A drone carries its cargo on nine cross slats near the ground. Two long members, one on each side, hold the slats' ends and pass the load to the landing frame.

Datum: middle of the member's length.
- Slats: tubes, 16 mm outside, level, square to the member, at 105 mm pitch from −420 to +420 mm. Strap pull on the outer two tries to twist and draw them out.
- End fittings: bores of 30.2 mm, 30 mm deep, whose floors are 1,000.6 mm apart. Each has a vertical 4.1 mm hole, 484.3 mm from the datum. The supports behind them are 1,040 mm apart.
- Load: 50 kg of cargo at 2 g, half on each member: 70 N from each of the seven inner slats.
- Mass counts. Wet fruit and mud.
- 120 a year.

The end fittings' bores ask for a round member of 30 mm, so a sawn tube does it, 1,000 mm long. Only holes need adding.

Each slat passes through both walls, in 16.2 mm holes that leave 0.1 mm all round for glue. Two supports about 29 mm apart hold a slat's end against twisting far better than one wall would. The holes lie at mid-height, where vertical bending is least.

At the middle slat the load bends the rail with 245 × 520 − 70 × 630 = 83 N m. The drilled tube with a 1.2 mm wall has a section modulus of about 690 mm³, so the stress is about 120 MPa. In 7075-T6 that leaves ample room for knocks, and the thin wall saves mass. Two vertical 4.1 mm holes take the pins of the end fittings. The rail is anodised against wet.

The model, in CadQuery:

```python
"""Side rail. The slats are seated in both its walls, which clamp their ends against the straps' pull.

z runs along the rail from one end, so the middle of its length, the brief's datum, is at z = 500; y is vertical and the slats lie along x.
"""

import math
import cadquery as cq


def sin(degrees):
    return math.sin(math.radians(degrees))


def cos(degrees):
    return math.cos(math.radians(degrees))


GLUE_GAP = 0.2  # on the diameter of every bonded socket
FOOT_Y = 533
FOOT_R = 18
RAKE = 10
RACK_Z = 90
RAIL_H = (RACK_Z - FOOT_R) / cos(RAKE)
RAIL_Y = FOOT_Y - RAIL_H * sin(RAKE)
SIDE_RAIL_D = 30
SLAT_D = 16
RAIL_WALL = 1.2
SLATS = 9
SLAT_PITCH = 105
SLAT_YS = [SLAT_PITCH * (k - SLATS // 2) for k in range(SLATS)]
TEE_SEAT = 20
SIDE_RAIL_L = round(2 * (RAIL_Y - TEE_SEAT) - 0.5)
FRAME_PIN_HOLE = 4.1
TEE_PIN_Y = 36

pin_holes = (
    cq.Workplane("XZ")
    .pushPoints([(0, SIDE_RAIL_L / 2 + y) for y in (RAIL_Y - TEE_PIN_Y, TEE_PIN_Y - RAIL_Y)])
    .circle(FRAME_PIN_HOLE / 2)
    .extrude(SIDE_RAIL_D, both=True)
)

slat_holes = (
    cq.Workplane("YZ")
    .pushPoints([(0, SIDE_RAIL_L / 2 + y) for y in SLAT_YS])
    .circle((SLAT_D + GLUE_GAP) / 2)
    .extrude(SIDE_RAIL_D, both=True)
)

rail = (
    cq.Workplane("XY")
    .circle(SIDE_RAIL_D / 2)
    .circle(SIDE_RAIL_D / 2 - RAIL_WALL)
    .extrude(SIDE_RAIL_L)
    .cut(pin_holes)
    .cut(slat_holes)
)

result = rail
```
